Please design the long side member of a cargo rover's chassis, 80 a year. The frame measures 970 × 560 mm outside, round an 870 × 460 mm equipment bay. The end members are 50 × 100 × 2 mm steel tubes, and all corners meet at 45°. A 61.5 × 95.5 × 3 mm stiffening plate stands in each corner joint.

Measure from the middle of the member. Wheel legs are welded underneath, from 280 to 462 mm each way. Cross members, 40 × 20 mm, meet the bay side at ±200 mm, flush below. M4 screws come from above: for the deck at ±82, ±246 and ±410 mm, 14 mm from the bay face; for the wall brackets at 0 and ±360 mm, 16.5 mm from the outer face.

In a hard turn on rough ground, one leg twists the member by up to 370 N m about its length. Outdoors, wet and muddy.

Twist is the main load, so the section must be closed. I take the end members' own 50 × 100 × 2 mm tube in S235, so that the faces match at the corners. Its shear at 370 N m is 370,000 / (2 × 48 × 98 × 2) = 20 MPa, which leaves plenty for local loads at the legs.

The tube is sawn at 45° at both ends, 970 mm long on the outer face and 870 mm on the bay face. That gives the frame and the bay their lengths with no further machining.

Nobody can reach a nut inside a closed tube, and a 2 mm wall is thin for an M4 thread. The upper wall therefore has nine 6 mm holes for rivet nuts: six in the deck row and three in the bracket row. The other three walls stay whole. Legs and cross members are welded to plain faces, so they need no holes.

CAD program (FreeCAD, mm):

```python
"""Side tube."""

import FreeCAD as App
import Part
from FreeCAD import Vector

LENGTH = 970
TUBE_W, TUBE_H, TUBE_T, TUBE_R = 50, 100, 2, 5
RIVET_HOLE = 6
WALL_T = 2.5
FOOT_PITCH = 180
BRACKET_HOLE = 14
FOOT_XS = (-2 * FOOT_PITCH, 0, 2 * FOOT_PITCH)
DECK_LAP = 22
DECK_EDGE = 8
DECK_PITCH = 164
DECK_XS = [(k - (6 - 1) / 2) * DECK_PITCH for k in range(6)]


def rounded_bar(length, w, h, r):
    """A bar along X, centred on the origin, with its long edges rounded."""
    bar = Part.makeBox(length, w, h, Vector(-length / 2, -w / 2, -h / 2))
    return bar.makeFillet(r, [e for e in bar.Edges if abs(e.Length - length) < 1e-6])


def rounds(places, d, z0, z1):
    """Holes along Z from z0 to z1."""
    return [Part.makeCylinder(d / 2, z1 - z0, Vector(x, y, z0)) for x, y in places]


def mitred_tube(length):
    """A side of the frame along X, with its outer face toward -Y."""
    outer = rounded_bar(length + 2, TUBE_W, TUBE_H, TUBE_R)
    inner = rounded_bar(length + 2, TUBE_W - 2 * TUBE_T, TUBE_H - 2 * TUBE_T, TUBE_R - TUBE_T)
    mid = (length - TUBE_W) / 2
    y, z = TUBE_W, -TUBE_H
    outline = Part.makePolygon([
        Vector(-mid - y, -y, z),
        Vector(mid + y, -y, z),
        Vector(mid - y, y, z),
        Vector(-mid + y, y, z),
        Vector(-mid - y, -y, z),
    ])
    mitres = Part.Face(outline).extrude(Vector(0, 0, 2 * TUBE_H))
    return outer.cut(inner).common(mitres)


DECK_NUT_Y = TUBE_W / 2 - DECK_LAP + DECK_EDGE
SIDE_TUBE_NUTS = [(x, DECK_NUT_Y) for x in DECK_XS] + [(x, WALL_T + BRACKET_HOLE - TUBE_W / 2) for x in FOOT_XS]

tube = mitred_tube(LENGTH)
tube = tube.cut(rounds(SIDE_TUBE_NUTS, RIVET_HOLE, 0, TUBE_H))

result = tube
Part.show(result)
```
